Sprung aluminium blades stand side by side in a hook cassette, and each must move without dragging its neighbour. Design what goes between them. Positions are (x, z) in mm, with x outward from the cassette's rear face and z up from the hook tips.

- 27 blades, each 1.5 mm thick, share 51 mm between the side walls. About 1 mm of total side play should remain.
- Cross rods of 2 mm at (8.5, 6.5) and (50, 9.5) can locate the part. It must not lift off them.
- The blades' tails and toes, which lie between x = 5 and 70, slide up to 4.6 mm along x.
- The part must stay clear of the rock.
- Grit gets in, and oil would hold it.
- At least 1,248 a year, one for each gap.

The gaps are narrow and must run dry, so I cut the part from 0.25 mm PTFE sheet. It carries no load.

27 blades and 26 dividers make 40.5 + 6.5 = 47 mm. Twelve more of the same dividers, spread through the pack, bring it to 50 mm and leave the 1 mm of play. A thin sheet thus also serves as the shim.

The strip runs from x = 6 to 66 and starts 4 mm above the hook tips, clear of the rock. It covers most of the blades' tails and toes and stops at a height of 17 mm.

The front rod passes through a closed 2.2 mm hole. At the rear rod the strip forms a claw that is open upward. Its mouth is 1.8 mm wide, narrower than the 2 mm rod, so the strip stays on.

The part in FreeCAD (millimetres):

```python
"""Divider, drawn flat: the brief's z is Y here, and the thickness runs along Z."""

import math
import FreeCAD as App
import Part
from FreeCAD import Vector

PIVOT = Vector(8.5, 6.5, 0)
STOP_ROD = Vector(50, 9.5, 0)
DIVIDER_T = 0.25
BLADE_HOLE = 2.2
CLAW_R, MOUTH_A, MOUTH_FLANKS = 3.1, 110, (45, 155)  # the claw reaches under and behind the rear rod, PIVOT; its mouth is narrower than the rod; CLAW_R only sets how far the mouth's flanks are cut
DIVIDER_OUTLINE = [(6, 4), (66, 4), (66, 8), (51, 15), (28, 15), (24, 17), (13, 13.5), (6, 9)]


def polar(r, a):
    return Vector(r * math.cos(math.radians(a)), r * math.sin(math.radians(a)), 0)


def claw_mouth():
    """The pivot rod's hole, open upward."""
    lips = [PIVOT + polar(BLADE_HOLE / 2, a) for a in (0, MOUTH_A)]
    flanks = [lip + polar(5 * CLAW_R, a) for lip, a in zip(lips, MOUTH_FLANKS)]
    sides = Part.makePolygon([lips[0], *flanks, lips[1]])
    arc = Part.Arc(lips[1], PIVOT + polar(BLADE_HOLE / 2, (MOUTH_A + 360) / 2), lips[0])
    return Part.Face(Part.Wire(sides.Edges + [arc.toShape()]))


outline = [Vector(x, y, 0) for x, y in DIVIDER_OUTLINE]
divider = Part.Face(Part.makePolygon(outline + outline[:1])).extrude(Vector(0, 0, DIVIDER_T))
divider = divider.cut(Part.makeCylinder(BLADE_HOLE / 2, DIVIDER_T, STOP_ROD))
divider = divider.cut(claw_mouth().extrude(Vector(0, 0, DIVIDER_T)))

result = divider
Part.show(result)
```
